Surgeons rest their forearms on two pads for hours. Design the soft part, for 80 pieces a year, one shape for both arms.

It lies on a rigid tray with a flat rim. The rim is 266 mm long and 84 mm wide in the middle, and narrows to 50 mm at both ends, mostly over the last 25 mm; the soft part should meet it without a step. The forearm crosses the short way and can come in from either end as the surgeon moves. It presses with up to 250 N, over a contact about 70 mm wide.

There is room for 55 mm above the rim. The surface is wiped with disinfectant many times a day, so no seam may hold dirt and no open pores may show.

A sewn cover would have seams, and cut foam has open pores. I mould the cushion from integral-skin foam, which forms its own closed surface in the mould.

The back is flat and is also where the mould parts, so the parting line ends up at the tray's rim and the visible face has none. The sides lean in slightly toward the top, and the piece comes out without a slide.

The top is flat over only about 40 mm of the width, so 250 N starts at about 89 kPa over 40 × 70 mm. Once the arm has sunk in 10 mm it bears on about 75 × 70 mm, and the mean falls to about 48 kPa; the foam has to be soft enough for that. Both are far above the 4 kPa or so at which skin begins to lose its blood flow, so nobody should lean with the full 250 N for long, and the instructions must say so. The foam is 41 mm thick in the middle, where the arm mostly lies, and falls to 27 mm at the ends, so a forearm coming in from the side meets a slope. The long upper edges are rounded at about 20 mm, and 13 mm at the ends, so they don't cut into the arm. At each end the foam stops in an upright face 27 mm high, just where a forearm comes in, and a sharp edge round that face would press into the arm. The edge therefore has a radius of 6 mm. Carried down to the rim, the radius would leave about 0.4 mm of the tray bare at each corner, so it runs out over roughly the lowest 7 mm and the outline still meets the tray.

Both ends and both long sides are alike. One cavity therefore makes the cushion for left and right.

The model, in CadQuery:

```python
"""Cushion."""

import math
import cadquery as cq

FAR = 2000


def section(y, half, high):
    """The closed outline of the pad square to Y."""
    radius = min(half - 12, high * 0.5)

    # Right-hand corner arcs, each as start, middle and end
    bend = math.atan2(14, 9)
    x = half - 9 - 4 * math.tan(bend / 2)
    low = [(x + 4 * math.sin(a), -10 - 4 * math.cos(a)) for a in (0, bend / 2, bend)]
    bend = math.atan2(high, 3)
    x = half - 3 - radius * math.tan(bend / 2)
    top = [(x + radius * math.sin(a), high - radius + radius * math.cos(a)) for a in (bend, bend / 2, 0)]

    # The same arcs on the left
    left_low = [(-u, v) for u, v in reversed(low)]
    left_top = [(-u, v) for u, v in reversed(top)]

    return (
        cq.Workplane("XZ", origin=(0, y, 0))
        .moveTo(*left_low[0])
        .threePointArc(left_low[1], left_low[2])
        .lineTo(*low[0])
        .threePointArc(low[1], low[2])
        .lineTo(half, 0)
        .lineTo(*top[0])
        .threePointArc(top[1], top[2])
        .lineTo(*left_top[0])
        .threePointArc(left_top[1], left_top[2])
        .lineTo(-half, 0)
        .close()
        .val()
    )


def rim_outline(z, inset):
    """The rim's outline at height z, moved inward by inset."""
    return (
        cq.Workplane("XY", origin=(0, 0, z))
        .polyline(rim)
        .close()
        .offset2D(-inset, "intersection")
        .val()
    )


rows = [(-133, 25, 27), (-127, 31, 33), (-110, 36, 37), (-60, 40, 40), (0, 42, 41)]
rows += [(-y, half, high) for y, half, high in rows[-2::-1]]
skin = cq.Solid.makeLoft([section(*row) for row in rows], False)

cushion = (
    cq.Workplane(obj=skin)
    .intersect(cq.Workplane("XY").box(2 * FAR, 2 * FAR, FAR, centered=(True, True, False)))
    .edges()
    .filter(lambda e: abs(e.Center().y) > 132 and e.Center().z > 1)
    .fillet(6)  # round the end faces
)

# Fills the four corners again at the rim, so that the radius runs out above the tray
rim = [(-29, 129), (-25, 133), (25, 133), (29, 129), (29, -129), (25, -133), (-25, -133), (-29, -129)]
cushion = cushion.union(
    cq.Workplane(obj=cq.Solid.makeLoft([rim_outline(0, 0.05), rim_outline(12, 1.2)], True))
)

result = cushion
```
